The end face of a parking robot is a 2 mm sheet, 1,434 mm wide and held at both ends. An emergency stop button sits near its middle, and people hit it hard. A support is needed behind the middle of the sheet.

- Datum: the ledge's top, and the back of the sheet.
- The ledge reaches 25 mm inward from the sheet's back; beyond it is an open well.
- The ledge is 8 mm steel and part of a welded frame; the support is welded to it before the sheet goes on.
- One M5 screw comes through the sheet, 43 mm above the ledge.
- A stiffener on the sheet hangs down to 108 mm above the ledge.
- Fittings leave 75 mm free to each side of the middle.
- A push of 200 N acts 89 mm above the ledge.
- The sheet must come off from outside, with no nut to hold.
- Quantity: 120 a year.

A bracket that stands on the ledge and backs the sheet is enough: an angle, laser-cut from 5 mm S235 and folded once.

The foot is 25 mm long and so ends at the edge of the well. It is welded to the ledge along both its sides, and so needs no holes. The upright is 106 mm high. It backs the sheet past the height of the push, and stops 2 mm under the stiffener. At 40 mm wide it stays well clear of the fittings.

If the stay took the whole push alone, its root would see 200 N x 89 mm = 17.8 N m, and 17,800 / (40 x 25 / 6) = 107 MPa, under half of the yield stress. The thickness also gives six turns for an M5 thread tapped in the upright at 43 mm, so the screw needs no nut.

The part in build123d (millimetres):

```python
"""Face stay."""

from build123d import *

LEDGE_Z = 175
WELL_Y = 1765
SKIN = 2
FACE_Y = 1792
STAY_SCREW_Z = 218
STAY_W, STAY_FOOT, STAY_H = 40, FACE_Y - SKIN - WELL_Y, 106
RIB_T = 5
HIGH = (Align.CENTER, Align.CENTER, Align.MAX)


def end_plane(y):
    """Looks along -y; its points are (x, z)."""
    return Plane.XZ.offset(-y)


def holes(plane, points, d, depth):
    """Holes that go from the plane against its normal."""
    with Locations(plane), Locations(*points):
        Cylinder(d / 2, depth, align=HIGH, mode=Mode.SUBTRACT)


def corner_at(sketch, point):
    return sketch.vertices().sort_by_distance((*point, 0))[0]


def strip(corners, t, r):
    """Section of a folded sheet: one face follows the corners, the metal lies to their left, and r is the inner radius."""
    front = [Vector(c) for c in corners]
    ways = [(b - a).normalized() for a, b in zip(front, front[1:])]
    lefts = [Vector(-w.Y, w.X) for w in ways]
    back = [p + (m + n) * (t / (1 + m.dot(n))) for p, m, n in zip(front, [lefts[0], *lefts], [*lefts, lefts[-1]])]
    with BuildSketch() as section:
        Polygon(*[(p.X, p.Y) for p in front + back[::-1]], align=None)
        for p, q, a, b in zip(front[1:], back[1:], ways, ways[1:]):
            outer, inner = (p, q) if a.cross(b).Z > 0 else (q, p)
            fillet(corner_at(section, (inner.X, inner.Y)), r)
            fillet(corner_at(section, (outer.X, outer.Y)), r + t)
    return section.sketch


with BuildPart() as stay:
    extrude(Plane.YZ * strip([(-STAY_FOOT, 0), (0, 0), (0, STAY_H)], RIB_T, RIB_T), amount=STAY_W / 2, both=True)
    holes(end_plane(-RIB_T), [(0, STAY_SCREW_Z - LEDGE_Z)], 5, RIB_T)

result = stay.part
```
